A robotic finger needs a fingertip that can pinch and that anchors the nylon line by which the finger bends. Datum: the end joint's bolt, z toward the tip, palm at −y.

- The joint is an M3 bolt across a fork 16.5 mm wide, with an 8.3 mm slot, a nose of 7 mm radius and a floor 6.4 mm below the bolt.
- It turns from straight to 80°. A rubber band over the back opens it.
- The 0.5 mm line passes 3.6 mm in front of the bolt and pulls with 45 N at a stall, and up to 100 N if the finger is forced open. It ends here in a double knot about 2.8 mm across, which must be tied from outside.
- The tip lies 27 to 32 mm beyond the bolt.
- 20 N pushes the tip backwards.
- Four per hand make 80 a year, for indoor use.

I bend the outer part 20° toward the palm, starting 17 mm from the bolt, so that the pad turns toward what it pinches. The tip narrows to 11.5 mm and ends about 29 mm out, rounded at 4.2 mm.

The line runs through a slot and then a 1.2 mm eye that comes out in the end face, where the knot can be tied and seen. The knot bears on about 5 mm² round the eye, so 100 N gives 20 MPa, which PETG takes.

At the joint, a 7.8 mm tongue carries the line's pulley groove, with 1.7 mm of wall left round the 3.3 mm bolt hole. A heel stops the joint at straight: 20 N × 29 mm on a 2.9 mm lever is 200 N, or about 10 MPa. The band hooks on a lipped post. A recess 1.3 mm deep along the front takes a grip pad. The link is printed on its back, with the layers along the finger.

The part in FreeCAD (millimetres):

```python
"""Distal phalanx."""

import FreeCAD as App
import Part
from FreeCAD import Vector
from math import asin, atan2, cos, radians, sin

PIVOT_D = 3.3
PIVOT_LEAD = 0.3
FINGER_W, EDGE_R = 16.5, 3.5
END_R = 7
DISTAL_L = 29
DISTAL_KNEE, DISTAL_CROOK = 17, 20
TIP_T = 11.5
TIP_R = 4.2
KNOT_BACK, KNOT_SINK = 1, 0.5
TONGUE_W = 7.8
PULLEY_W = 5
SLOT_W = 2
HINGE_GAP = 0.6  # at a fork's nose and floor; wider than the pivot's play, so that the tendon's pull rests on the bolt
SHOULDER_GAP, SHOULDER_R, SHOULDER_WRAP = HINGE_GAP, 2.4, 4.5
FRONT_IN = 1.2  # the tongue's face, inside the hinge's radius
FLOOR_IN = FRONT_IN - HINGE_GAP  # the fork's floor, likewise
TENDON_D, PULLEY_WALL = 0.5, 1.7
END_LEVER = PIVOT_D / 2 + PULLEY_WALL + TENDON_D / 2
END_LIP_AT = 56
LIP_R = 4
THROAT = 1.4
EYE_D, EYE_L, KNOT_D = 1.2, 3, 3  # the narrow eye that stops the knot
PAD_W = 8.3
PAD_DEPTH = 1.3
PAD_RIM = 1.2
PAD_TIP = 3.5
POST_W = 3
LIP = 0.7
LIP_T = 0.9
NOTCH_DEPTH, NOTCH_LANE, HEEL_LANE = 2.2, 1.8, 1.3


def polygon(*points):
    """A closed outline through these (y, z) points."""
    points = [Vector(0, y, z) for y, z in points]
    return Part.makePolygon(points + points[:1])


def slab(outline, width, x=0):
    """A side profile extruded to that width, centred on x."""
    face = Part.Face(outline)
    face.translate(Vector(x - width / 2, 0, 0))
    return face.extrude(Vector(width, 0, 0))


def corners(solid, *points):
    """The edges across the digit at these (y, z) corners of its profile."""
    return [e for e in solid.Edges
            if any(e.CenterOfMass.distanceToPoint(Vector(0, y, z)) < 1e-3 for y, z in points)]


def arc_about(centre, start, end):
    """The short arc from start to end around that centre."""
    middle = (start - centre) + (end - centre)
    middle.normalize()
    return Part.Arc(start, centre + middle * (start - centre).Length, end).toShape()


def band_post(back, height, depth):
    """A round-topped post on a digit's back, rooted in the stop heel."""
    w = POST_W / 2
    left, right = Vector(-w, back, height), Vector(w, back, height)
    sides = Part.makePolygon([right, Vector(w, back, -1), Vector(-w, back, -1), left])
    top = Part.Arc(left, Vector(0, back, height + w), right).toShape()
    return Part.Face(Part.Wire(sides.Edges + [top])).extrude(Vector(0, -depth, 0))


def tip_point(length, knee, crook, along=0, back=0):
    """(y, z) of a point on a crooked fingertip, measured from the middle of its end face."""
    a, run = radians(crook), length - knee + along
    return back * cos(a) - run * sin(a), knee + run * cos(a) + back * sin(a)


length = DISTAL_L
knee = DISTAL_KNEE
crook = DISTAL_CROOK
r = END_R

# A digit's side profile at full width, with both side faces rounded off.
tip_back, tip_front = (tip_point(length, knee, crook, 0, side * TIP_T / 2) for side in (1, -1))
knee_back, knee_front = (r, knee), (-r, knee)
tip = slab(polygon((-r, -r), (r, -r), knee_back, tip_back, tip_front, knee_front), FINGER_W)
tip = tip.makeFillet(TIP_R, corners(tip, (-r, -r), (r, -r), tip_back, tip_front))
tip = tip.makeFillet(r, corners(tip, knee_back, knee_front))
tip = tip.makeFillet(EDGE_R, [e for e in tip.Edges if abs(abs(e.CenterOfMass.x) - FINGER_W / 2) < 1e-3])

# The inner end of a phalanx: shoulders, tongue with its pulley, stop heel with the band's hook, and pivot hole.
shoulder, drum, floor, face = r + SHOULDER_GAP, r - NOTCH_DEPTH, r - FLOOR_IN, FRONT_IN - r
half, root, step = FINGER_W / 2 + 0.1, shoulder + 0.5, POST_W / 2 + NOTCH_LANE
tip = tip.cut(Part.makeBox(2 * half, 4 * r, 2 * r + SHOULDER_WRAP, Vector(-half, -2 * r, -2 * r)))

inner, top = half - SHOULDER_R, shoulder + SHOULDER_R
sides = Part.makePolygon([Vector(half, 0, top), Vector(half, 0, 0), Vector(-half, 0, 0), Vector(-half, 0, top)])
room = Part.Face(Part.Wire(sides.Edges + [
    arc_about(Vector(-inner, 0, top), Vector(-half, 0, top), Vector(-inner, 0, shoulder)),
    Part.makeLine(Vector(-inner, 0, shoulder), Vector(inner, 0, shoulder)),
    arc_about(Vector(inner, 0, top), Vector(inner, 0, shoulder), Vector(half, 0, top)),
]))
tip = tip.cut(room.extrude(Vector(0, -2 * r, 0)))
tip = tip.cut(room.revolve(Vector(0, 0, 0), Vector(-1, 0, 0), 90))

outline = Part.makePolygon([Vector(0, y, z) for y, z in (
    (drum, 0), (drum, step), (r, step), (r, root), (face, root), (face, 0), (-drum, 0))])
nose = Part.Arc(Vector(0, -drum, 0), Vector(0, 0, -drum), Vector(0, drum, 0)).toShape()
blade = slab(Part.Wire(outline.Edges + [nose]), TONGUE_W)

pulley = slab(polygon((0, 0), (-r, 0), (-r, -drum - r / 2), (0, 0.2 - drum)), PULLEY_W)
pulley = pulley.common(Part.makeCylinder(-face, TONGUE_W, Vector(-TONGUE_W / 2, 0, 0), Vector(1, 0, 0)))

# rests on the fork's floor when the joint is open
heel = polygon((1, 0), (1, -floor), (drum, -floor), (r, -floor / 2), (r, 0))
stops = [slab(heel, POST_W)]
heel_w = (TONGUE_W - POST_W) / 2 - HEEL_LANE
for side in (1, -1):  # two more heels, outside the band's strands
    stops.append(slab(heel, heel_w, side * (TONGUE_W - heel_w) / 2))

# The round end of a post on a digit's back, with the lip that keeps the band on.
post = band_post(r, 0, NOTCH_DEPTH + 0.5)
post_lip = band_post(r, LIP, LIP_T)
tip = tip.multiFuse([blade, pulley] + stops + [post, post_lip]).removeSplitter()

# The pivot hole, with chamfered mouths.
end_x, pivot_r = TONGUE_W / 2, PIVOT_D / 2
pivot = Part.Face(Part.makePolygon([
    Vector(-end_x, 0, 0),
    Vector(-end_x, pivot_r + PIVOT_LEAD, 0),
    Vector(PIVOT_LEAD - end_x, pivot_r, 0),
    Vector(end_x - PIVOT_LEAD, pivot_r, 0),
    Vector(end_x, pivot_r + PIVOT_LEAD, 0),
    Vector(end_x, 0, 0),
    Vector(-end_x, 0, 0),
])).revolve(Vector(0, 0, 0), Vector(1, 0, 0), 360)
tip = tip.cut(pivot)

# The shallow recess for a grip pad, along the palm side.
start = r + SHOULDER_GAP + PAD_RIM
up_front = Vector(0, *knee_front) - Vector(0, *tip_front)
up_front.normalize()
end = Vector(0, *tip_front) + up_front * PAD_TIP
pad = [(-r, start), knee_front, (end.y, end.z)]
recess = polygon(*[(y + PAD_DEPTH, z) for y, z in pad], *[(y - 2, z) for y, z in reversed(pad)])
tip = tip.cut(slab(recess, PAD_W))

# The tendon's taut line from the lip to the knot.
mouth, knot = (Vector(0, *tip_point(length, knee, crook, along, KNOT_BACK)) for along in (0, -KNOT_SINK))
groove = END_LEVER - TENDON_D / 2
lip_way = Vector(0, -cos(radians(END_LIP_AT)), sin(radians(END_LIP_AT)))
lip = lip_way * (groove + THROAT + LIP_R)
reach = knot - lip
angle = atan2(reach.y, reach.z) - asin((LIP_R + TENDON_D / 2) / reach.Length)
run = Vector(0, sin(angle), cos(angle))
back = Vector(0, cos(angle), -sin(angle))
eye = knot - run * (EYE_L + 1)

# The pulley groove, the throat behind the lip, and the tunnel that runs on to the eye.
end = eye + run
flare = THROAT - TENDON_D / 2 - TENDON_D
throat, brow = lip_way * groove, lip - Vector(0, 0, LIP_R)
tunnel_back, tunnel_front = lip + back * (LIP_R + THROAT), lip + back * LIP_R
opening = Part.makePolygon([
    brow,
    Vector(0, -2 * r, brow.z),
    Vector(0, -2 * r, -r),
    Vector(0, 0, -r),
    Vector(0, 0, -groove),
])
tunnel = Part.makePolygon([
    tunnel_back,
    end + back * (THROAT - TENDON_D / 2),
    end - back * (TENDON_D / 2 + flare),
    tunnel_front,
])
slot = Part.Wire(
    opening.Edges
    + [Part.Arc(Vector(0, 0, -groove), Vector(0, -groove, 0), throat).toShape(),
       arc_about(lip, throat, tunnel_back)]
    + tunnel.Edges
    + [arc_about(lip, tunnel_front, brow)]
)
tip = tip.cut(slab(slot, SLOT_W))
tip = tip.cut(Part.makeCylinder(EYE_D / 2, 2 * EYE_L, eye, run))
inward = Vector(0, sin(radians(crook)), -cos(radians(crook)))
tip = tip.cut(Part.makeCylinder(KNOT_D / 2, KNOT_SINK, mouth, inward))

result = tip.removeSplitter()
Part.show(result)
```
